A knob on a thermal cycler's lid presses a plate onto sample caps. This part, 1,500 a year, turns with the knob and drives the plate's screw.

Heights start at the lid carrier's top.
- Carrier: 2 mm sheet, 20.24 mm hole. Your part turns in it, held both ways.
- Cover: 25.2 mm hole, up to 6 mm.
- Knob: 44.6 mm bore, resting on your part at 22 mm. Its 24.3 mm retaining ring lies at 7.8 to 9.8 mm.
- Clutch: two opposed 5 mm balls at 16 mm, 21.1 mm off-axis. Each retreats 1.3 mm against a spring 4.6 mm across, fitted 10.4 mm long.
- Screw: stainless, M12 x 1.75 left-hand, top at 20 mm, travelling 12.2 mm down.
- Pressure plate: raised, 7.8 mm down. Its 2 mm stop pin, 1.75 mm high and 7.8 mm off-axis, needs a side-on stop. The plate fits the screw two ways, half a turn apart.

The screw pushes up with at most 200 N.

The screw pushes this nut upward, so it must be held from below the carrier. I turn it from C360 brass, which cuts easily and runs on a stainless screw without seizing.

A 20 mm journal passes through the carrier. Above it, a 24 mm neck takes the push of the hand; below, a 19 mm groove takes a circlip under a 0.5 mm washer. With sheet, washer and circlip in place, 0.25 mm of play remains.

In the 44 mm head, two 5.2 mm holes guide the balls, and their drill points centre the springs. The left-hand thread runs through all 27.6 mm, so 13.4 mm of screw is still inside at full travel.

For the stop, a 2 x 5 mm pin is pressed into the lower face and projects 1.75 mm. As drawn, the pins overlap by 1.75 + 1.75 - 2.2 = 1.3 mm. Where the two threads start shifts this anywhere from nothing to 1.6 mm, and pins that barely overlap could jam end-on. So each screw is matched to its own nut: of the plate's two ways onto the screw, 1.75 / 2 = 0.875 mm of height apart, take the one at which the pins overlap by 0.7 mm or more. The hole leaves 0.8 mm of brass to the thread and 0.7 mm to the groove.

CAD program (OpenSCAD, mm):

```openscad
// Drive nut. The carrier's top, where the brief's heights start, lies at z = 224.

$fn = 96;
eps = 0.01;

TRAY_TOP = 206.2;
STUD_L = 12;
STUD_Z = TRAY_TOP - 2;
STEEL = 2;
CARRIER_TOP = 224;
PRESSER = STUD_Z + STUD_L;
LEAD_D = 12;
NUT_Z = PRESSER + 2.2;
SHIM_T = 0.5;
// two pins meet side-on at the top of the travel, so that the screw can't jam
STOP_R = 7.8;
STOP_D = 2;
STOP_L = 5;
STOP_OUT = 1.75;
STOP_ANGLE = 90 - 2 * asin(STOP_D / 2 / STOP_R);
NUT_STOP = [STOP_R * cos(STOP_ANGLE), STOP_R * sin(STOP_ANGLE)];
JOURNAL_D = 20;
NECK_D = 24;
HEAD_D = 44;
HEAD_Z = [234, 246];
BALL_Z = 240;
BALL_SEAT = 9;
BALL_BORE = 5.2;
STOP_HOLE = STOP_D - 0.02;

// A blind hole down from z = 0, with the drill's point.
module drilled(d, depth) {
    rotate_extrude()
        polygon([
            [0, eps],
            [d / 2, eps],
            [d / 2, -depth],
            [0, -depth - d / 2 / tan(59)]
        ]);
}

// DIN 471
CIRCLIP_Z = CARRIER_TOP - STEEL - SHIM_T - 0.15;
GROOVE_D = 19;
GROOVE_W = 1.3;
STOP_DEPTH = STOP_L - STOP_OUT + 1;
CHAMFER = 0.3;

module half() {
    polygon([
        [LEAD_D / 2, HEAD_Z[1]],
        [LEAD_D / 2, NUT_Z],
        [JOURNAL_D / 2, NUT_Z],
        [JOURNAL_D / 2, CIRCLIP_Z - GROOVE_W],
        [GROOVE_D / 2, CIRCLIP_Z - GROOVE_W],
        [GROOVE_D / 2, CIRCLIP_Z],
        [JOURNAL_D / 2, CIRCLIP_Z],
        [JOURNAL_D / 2, CARRIER_TOP],
        [NECK_D / 2, CARRIER_TOP],
        [NECK_D / 2, HEAD_Z[0]],
        [HEAD_D / 2 - CHAMFER, HEAD_Z[0]],
        [HEAD_D / 2, HEAD_Z[0] + CHAMFER],
        [HEAD_D / 2, HEAD_Z[1] - CHAMFER],
        [HEAD_D / 2 - CHAMFER, HEAD_Z[1]]
    ]);
}

module nut() {
    difference() {
        rotate_extrude() half();

        for (s = [1, -1])
            translate([s * HEAD_D / 2, 0, BALL_Z])
                rotate([0, s * 90, 0])
                    drilled(BALL_BORE, HEAD_D / 2 - BALL_SEAT);

        translate([NUT_STOP[0], NUT_STOP[1], NUT_Z])
            rotate([180, 0, 0])
                drilled(STOP_HOLE, STOP_DEPTH);
    }
}

nut();
```
